Three motor drives stand upright on each side of a robot's electronics deck and need a mount that also spreads their heat; four mounts a year. Counted from the middle of its lower edge, fore and aft, then up, the drives' centres lie at -72, -30 and 72, all 33 up. Each drive has a metal base of 33 x 49 mm with four M3 threads at 26 x 42. The deck has holes for M3 screws at -80, 0 and 80, and a cover lies 132 mm above it. On one side of the robot a power converter is added, with M3 threads at 48, 67 and 121 up; on the other a push-button holder, with M3 screws at -60 and -48, 64 up. A fan blows along the inner face, and the drives' leads must pass from one face to the other.

Heat and stiffness both ask for one piece of aluminium behind all three drives, so this is a 5 mm 6061 plate, 190 x 125 mm. Each drive bears on it round a window of 16 x 34 mm. It ends 7 mm below the cover. The drives are screwed to its outer face from the inside, and the fan cools the inner face.

The plate is cut to outline, then drilled and tapped in a jig. Its lower edge has three M3 threads, 8 mm deep, so it stands on the deck without a folded foot or brackets. The 5 mm thickness leaves 1 mm of wall beside each thread.

Large windows above the drives let the leads through and save mass; one of them keeps an X of 4 mm bars. Every plate has the holes for both converter and button holder, so that one pattern serves both sides. How warm the drives become has to be measured.

The part in build123d (millimetres):

```python
"""Drive plate. Heat sink and mount of three drives; it lies flat here, with its height along y."""

import math
from build123d import *

PITCH = {2: 0.4, 2.5: 0.45, 3: 0.5, 4: 0.7, 5: 0.8, 6: 1.0}  # ISO 261 coarse
CLEAR = {2: 2.4, 2.5: 2.9, 3: 3.4, 4: 4.5, 5: 5.5}  # ISO 273 medium
SHEET = 5
DRIVE_PLATE_Y = 95
DRIVE_PLATE_H = 125
DRIVE_PLATE_SCREWS, EDGE_THREAD = (-80, 0, 80), 8
DRIVE_Y, DRIVE_Z, DRIVE_HOLES = {"knee": -72, "pitch": -30, "roll": 72}, 33, (26, 42)
CONVERTER_AT, CONVERTER_HOLES = (48, 94), 54
BUTTON_AT = (-72, 64)
DOWN = (Align.CENTER, Align.CENTER, Align.MAX)


def polar(r, angle):
    return r * math.cos(math.radians(angle)), r * math.sin(math.radians(angle))


def top(z):
    return Plane.XY.offset(z)


def radial(angle, r):
    """Looks outward from the z axis; its coordinates are across and z."""
    return Plane((*polar(r, angle), 0), (*polar(1, angle + 90), 0), (*polar(1, angle), 0))


def outline(plane, corners):
    """A polygon on a plane; a third number rounds that corner."""
    with BuildSketch(plane) as shape:
        with BuildLine():
            Polyline(*[corner[:2] for corner in corners], close=True)
        make_face()
        for u, v, *radius in corners:
            if radius:
                fillet(shape.vertices().sort_by_distance((u, v, 0))[0], radius[0])
    return shape.sketch.faces()[0]


def inset(cell, by):
    """A convex cell with each side moved inward."""
    turn = math.copysign(1, sum(a[0] * b[1] - a[1] * b[0] for a, b in zip(cell, cell[1:] + cell[:1])))
    normals = [(turn * (a[1] - b[1]) / math.dist(a, b), turn * (b[0] - a[0]) / math.dist(a, b)) for a, b in zip(cell, cell[1:] + cell[:1])]
    return [tuple(p[i] + by * (m[i] + n[i]) / (1 + m[0] * n[0] + m[1] * n[1]) for i in (0, 1)) for p, m, n in zip(cell, normals[-1:] + normals, normals)]


def lattice(plane, cells, bar, radius):
    """The windows between bars that run along the sides of the cells."""
    return [outline(plane, [(*corner, radius) for corner in inset(cell, bar / 2)]) for cell in cells]


def box_cell(u0, u1, v0, v1):
    return [(u0, v0), (u1, v0), (u1, v1), (u0, v1)]


def cross_cells(u0, u1, v0, v1):
    """The four triangles that an X leaves of a rectangle."""
    corners = box_cell(u0, u1, v0, v1)
    return [[corners[k - 1], corners[k], ((u0 + u1) / 2, (v0 + v1) / 2)] for k in range(4)]


def cut(faces, plane, depth):
    """Sinks faces into the piece, against the way that their plane looks."""
    extrude(faces, depth, dir=-plane.z_dir, mode=Mode.SUBTRACT)


def holes(plane, points, d, depth, lead=0):
    with Locations(plane), Locations(*points):
        Cylinder(d / 2, depth, align=DOWN, mode=Mode.SUBTRACT)
        if lead:
            Cone(d / 2, d / 2 + lead, lead, align=DOWN, mode=Mode.SUBTRACT)


def tapped(plane, points, d, depth):
    """Blind threads, with the drilled room under them."""
    holes(plane, points, d, depth)
    holes(plane, points, d - PITCH[d], depth + 2 * PITCH[d])


DRIVE_SCREWS = [(a * DRIVE_HOLES[0] / 2, b * DRIVE_HOLES[1] / 2) for a in (1, -1) for b in (1, -1)]
CONVERTER_SCREWS = [(CONVERTER_AT[0], CONVERTER_AT[1] + s * CONVERTER_HOLES / 2) for s in (1, -1)]
PLATE_HOLES = [(y + u, DRIVE_Z + v) for y in DRIVE_Y.values() for u, v in DRIVE_SCREWS] + CONVERTER_SCREWS
BUTTON_SCREWS = [(BUTTON_AT[0] + 18 + s * 6, BUTTON_AT[1]) for s in (1, -1)]
WINDOW_HOLES = box_cell(-91, 0, 66.5, 121.5)  # at the corners of the upper window

with BuildPart() as plate:
    extrude(outline(Plane.XY, [(-DRIVE_PLATE_Y, 0), (DRIVE_PLATE_Y, 0), (DRIVE_PLATE_Y, DRIVE_PLATE_H, 4), (-DRIVE_PLATE_Y, DRIVE_PLATE_H, 4)]), SHEET, dir=(0, 0, 1))
    cut(lattice(top(SHEET), [box_cell(-91, 0, 68, 121), *cross_cells(0, 91, 70, 118), box_cell(-14, 21, 11, 65), box_cell(21, 56, 4, 65), box_cell(-56, -46, 4, 60)], 4, 2), Plane.XY, SHEET)
    cut(lattice(top(SHEET), [box_cell(y - 8, y + 8, DRIVE_Z - 17, DRIVE_Z + 17) for y in DRIVE_Y.values()], 0, 2), Plane.XY, SHEET)
    holes(top(SHEET), PLATE_HOLES, CLEAR[3], SHEET)
    holes(top(SHEET), BUTTON_SCREWS, 3, SHEET)
    holes(top(SHEET), WINDOW_HOLES, CLEAR[2], SHEET)
    tapped(radial(270, 0), [(y, SHEET / 2) for y in DRIVE_PLATE_SCREWS], 3, EDGE_THREAD)

result = plate.part
```
